- Lifts a microscope's stage: it is fixed to a vertical slide and driven by a pinion.
- Pinion: stainless, 16 teeth, module 0.5, 20 degrees, 16 mm wide. Its axis is 9.0 mm in front of the slide's face.
- Datum for heights: the pinion's axis with the stage at its zero mark. Along the rack, the pinion works from 17.4 mm below it to 9 mm above.
- Two M3 x 12 screws come through the slide from behind, 25.5 mm below and 17.5 mm above the datum, and stand out 4 mm.
- The frame leaves a slot that narrows upward, to 16.5 mm where the rack reaches highest.
- Load: 25 N of stage weight always, 250 N if the knob is forced at a stop.
- Greased; 2,000 a year.

With a pitch radius of 4 mm, the pitch line lies 5.0 mm from the slide and the tooth tips at 5.5 mm. That is the thickness of the bar, and it gives the two screws their full 4 mm of thread.

I mill it from brass C360, which runs quietly against a stainless pinion and taps well. It is 14 mm wide, so the pinion overlaps it by 1 mm on each side and the frame slot leaves at least 1.2 mm. Forced at a stop, a rack tooth sees about 250 / (14 x 0.5 x 0.48) = 74 MPa.

The pinion's 26.4 mm of travel covers 17 pitches. I cut 22 gaps, so about two pitches remain beyond each end of the travel. The screws sit in the plain ends of the 51 mm bar, and no thread breaks into a tooth.

The model, in build123d:

```python
"""Focus rack. Z is up, and the datum for heights, the pinion's axis, is at Z = 69.5 (FOCUS_Z). The teeth face -Y."""

from functools import cache
from math import pi, radians, tan
from build123d import *

CUT = Mode.SUBTRACT
RIGHT = (1, 0, 0)
FRONT = (0, -1, 0)
UP = (0, 0, 1)
COARSE = {1.6: 0.35, 2: 0.4, 2.5: 0.45, 3: 0.5, 4: 0.7}  # metric thread pitches
FILM = 0.01
FOCUS_Y = 104
FOCUS_Z = 69.5
FOCUS_GEAR = (0.5, 16)  # module and teeth: 25 mm a turn
GUIDE_Y = 113
SLIDE_Y = GUIDE_Y + FILM


def mirrored(points):
    """The whole outline from its right half."""
    return [*points, *[(-x, y) for x, y in points[::-1]]]


def drilled(d, depth, along, points, **more):
    return [dict(at=tuple(p), along=tuple(along), d=d, depth=depth, **more) for p in points]


def tapped(d, depth, along, points):
    return drilled(d - COARSE[d], depth + 2 * COARSE[d], along, points, tap=d, tap_depth=depth)


FOCUS_RACK_SCREWS = tapped(3, 7, FRONT, [(0, SLIDE_Y, z) for z in (44, 87)])


def polygon(points, r=0):
    with BuildSketch() as sketch:
        Polygon(*points, align=None)
        if r:
            fillet(sketch.vertices(), r)
    return sketch.sketch


def prism(outline, z0, z1, plane=Plane.XY, taper=0, mode=Mode.ADD):
    """Extrudes a sketch, or the polygon through some points, from z0 to z1 over the plane."""
    sketch = polygon(outline) if isinstance(outline, list) else outline
    return extrude(plane.offset(z0) * sketch, abs(z1 - z0), plane.z_dir * (1 if z1 > z0 else -1), taper=taper, mode=mode)


def rectangle(x0, x1, y0, y1, r=0):
    return polygon([(x0, y0), (x1, y0), (x1, y1), (x0, y1)], r)


@cache
def turned(*profile, edge=0.2):
    """A round piece from (diameter, z) or (diameter, z, radius) points; its square outer edges are broken."""
    points = [Vector(p[0] / 2, p[1]) for p in profile]
    face = polygon(points).face()

    def square(k):
        a, b = points[k - 1] - points[k], points[(k + 1) % len(points)] - points[k]
        return (a + b).X < 0 and abs(a.dot(b)) < 1e-6 and min(a.length, b.length) > 2.6 * edge and face.is_inside(points[k] + (a.normalized() + b.normalized()) / 50)

    with BuildPart() as piece:
        with BuildSketch(Plane.XZ) as section:
            add(face)
            corners = [section.vertices().sort_by_distance(p)[0] for k, p in enumerate(points) if edge and len(profile[k]) == 2 and square(k)]
            if corners:
                chamfer(corners, edge)
            for d, z, radius in (p for p in profile if len(p) == 3):
                fillet(section.vertices().sort_by_distance((d / 2, z))[0], radius)
        revolve(axis=Axis.Z)
    return piece.part


def mouth(hole):
    """The place of a hole's mouth, Z pointing out of it."""
    return Location(Plane(hole["at"], z_dir=-Vector(hole["along"])))


def hole_shape(h):
    d, depth, wide = h["d"], h["depth"], h.get("tap", h.get("ream", h["d"]))
    step, sunk = h.get("tap_depth", depth - 0.5), h.get("countersink", wide)
    profile = [(0, 0.5), (sunk, 0.5), (sunk, 0), (wide, (wide - sunk) / 2), (wide, -step), (d, -step), (d, -depth), (0, -depth - 0.3 * d)]
    return turned(*dict.fromkeys(profile), edge=0)


def drill(holes):
    add([mouth(hole) * hole_shape(hole) for hole in holes], mode=CUT)


def rack_teeth(plane, module, gaps):
    """Cuts the numbered gaps: the plane's origin is on the pitch line, X runs along it and the teeth point to +Y."""
    half = [(pi * module / 4 + h * tan(radians(20)), h) for h in (-1.25 * module, 1.1 * module)]
    prism(Sketch([polygon([(x + k * pi * module, y) for x, y in mirrored(half)]).face() for k in gaps]), -20, 20, plane, mode=CUT)


FOCUS_RACK = (Plane((0, FOCUS_Y + FOCUS_GEAR[0] * FOCUS_GEAR[1] / 2, FOCUS_Z), UP, RIGHT), FOCUS_GEAR[0], range(-13, 9))

with BuildPart() as rack:
    prism(rectangle(-7, 7, FOCUS_RACK[0].origin.Y - FOCUS_GEAR[0], SLIDE_Y), 40, 91)
    rack_teeth(*FOCUS_RACK)
    drill(FOCUS_RACK_SCREWS)

result = rack.part
```
